This part holds an underwater camera and two lamps, and tilts them together 45 degrees up and down. The tilt axis runs sideways through zero, and the camera looks forward. The servo's 20 mm disc horn faces outward 68 mm to starboard, with four M3 threads on a 14 mm circle. To port, a 5 mm pin must be held so that it turns in a fixed bush whose flange ends 67.5 mm out. The camera is a plain 46 mm cylinder, 2 mm above the axis, from 22 mm behind it to 60 mm ahead, but for a cable penetrator with a 12 mm hexagon that stands out beneath it, 44 mm ahead of the axis; it must be adjustable along its length. Each lamp is 34 mm across and centred 50 mm to its side, with its back 20 mm ahead of the axis and two M3 threads 25 mm apart on a level line. The head weighs 0.7 kg, and the servo gives 2 N m at most. Sea water to 300 m, 40 pieces a year.

Forty a year of a shape with walls in three directions suits sintered PA12, which also doesn't corrode. Only the pin's hole is reamed, so that the pin presses in true.

Two 6 mm cheeks stand 136 mm apart inside, one for the horn and one for the pin. A 6 mm visor joins them above the lamps. Short 5 mm walls, tied to cheek and visor, take the lamps' screws from behind.

The camera sits in a slit ring with a 46 mm bore, 5 mm thick and 19 mm long. The ring hangs from the visor alone and stands 3 mm clear of the lamp walls, so one M3 screw across its 2 mm slit can close it. Loosened, it lets the camera slide, though only 3 mm back from there before the penetrator meets the ring.

At 2 N m each horn screw carries 2,000 / (4 × 7) = 71 N, which the cheek takes easily.

The part in CadQuery (millimetres):

```python
"""Yoke."""

import cadquery as cq

CLEAR = {3: 3.4, 4: 4.5, 5: 5.5, 6: 6.6, 8: 9}
SIDES = (-1, 1)
SHAFT_D = 5
YOKE_HALF, CHEEK_T, CHEEK_R, VISOR_Y, VISOR_Z, WALL_Y, WALL_X = 74, 6, 13, (-40, -10), (26, 32), (-20, -15), 31
RING_D, RING_Y, EAR_W, EAR_Z, SLIT = 56, (-34, -15), 16, -32, 2
CAMERA_Z = 2
LAMP_X = 50
LAMP_SCREW = 12.5
CAMERA = dict(d=46)
HORN_PCD = 14


def rounded(corners):
    """A polygon of (x, y) or (x, y, corner radius)."""
    points = [c[:2] for c in corners]
    sketch = cq.Sketch().polygon(points + points[:1])
    for x, y, radius in (c for c in corners if len(c) == 3):
        sketch = sketch.reset().vertices(cq.selectors.NearestToPointSelector((x, y, 0))).fillet(radius)
    return sketch.reset()


RING_SCREW_Y = sum(RING_Y) / 2
LAMP_SCREWS = [(s * LAMP_X + t * LAMP_SCREW, 0) for s in SIDES for t in SIDES]

inner = YOKE_HALF - CHEEK_T

visor = [(VISOR_Y[0], VISOR_Z[0]), (VISOR_Y[1], VISOR_Z[0]), (VISOR_Y[1], VISOR_Z[1], 2), (VISOR_Y[0], VISOR_Z[1], 2)]
yoke = cq.Workplane("YZ").placeSketch(rounded(visor)).extrude(YOKE_HALF, both=True)

cheek = [(VISOR_Y[0], VISOR_Z[0]), (VISOR_Y[0], 8, 8), (WALL_Y[0] - 2, -CHEEK_R - 4, 4), (CHEEK_R, -CHEEK_R, 12), (CHEEK_R, 8, 12), (VISOR_Y[1], VISOR_Z[0])]
wall = [(WALL_X, -CHEEK_R, 5), (inner, -CHEEK_R), (inner, VISOR_Z[0]), (WALL_X, VISOR_Z[0])]
side = (
    cq.Workplane("YZ")
    .workplane(offset=inner)
    .placeSketch(rounded(cheek))
    .extrude(CHEEK_T)
    .union(
        cq.Workplane("XZ")
        .workplane(offset=-WALL_Y[1])
        .placeSketch(rounded(wall))
        .extrude(WALL_Y[1] - WALL_Y[0])
    )
)
yoke = yoke.union(side).union(side.mirror("YZ"))

# slit ring that clamps the camera
ring_plane = cq.Workplane("XZ", origin=(0, RING_Y[1], 0))
ring_l = RING_Y[1] - RING_Y[0]
ears = ring_plane.center(0, EAR_Z + 2).rect(EAR_W, 14).extrude(ring_l).edges("|Y").fillet(1)
ring = (
    ring_plane.center(0, CAMERA_Z)
    .circle(RING_D / 2)
    .extrude(ring_l)
    .union(ears)
    .cut(ring_plane.center(0, EAR_Z + 2).rect(SLIT, 30).extrude(ring_l))
    .cut(ring_plane.center(0, CAMERA_Z).circle(CAMERA["d"] / 2).extrude(ring_l))
)
yoke = yoke.union(ring)

ring_screw = cq.Workplane("YZ", origin=(0, RING_SCREW_Y, EAR_Z)).circle(CLEAR[3] / 2).extrude(EAR_W, both=True)
lamp_screws = cq.Workplane("XZ", origin=(0, WALL_Y[1], 0)).pushPoints(LAMP_SCREWS).circle(CLEAR[3] / 2).extrude(6)
horn_screws = (
    cq.Workplane("YZ", origin=(-YOKE_HALF, 0, 0))
    .polarArray(HORN_PCD / 2, 45, 360, 4)
    .circle(CLEAR[3] / 2)
    .extrude(CHEEK_T)
)
shaft = cq.Workplane("YZ", origin=(inner, 0, 0)).circle(SHAFT_D / 2).extrude(CHEEK_T)
yoke = yoke.cut(ring_screw).cut(lamp_screws).cut(horn_screws).cut(shaft)

result = yoke
```
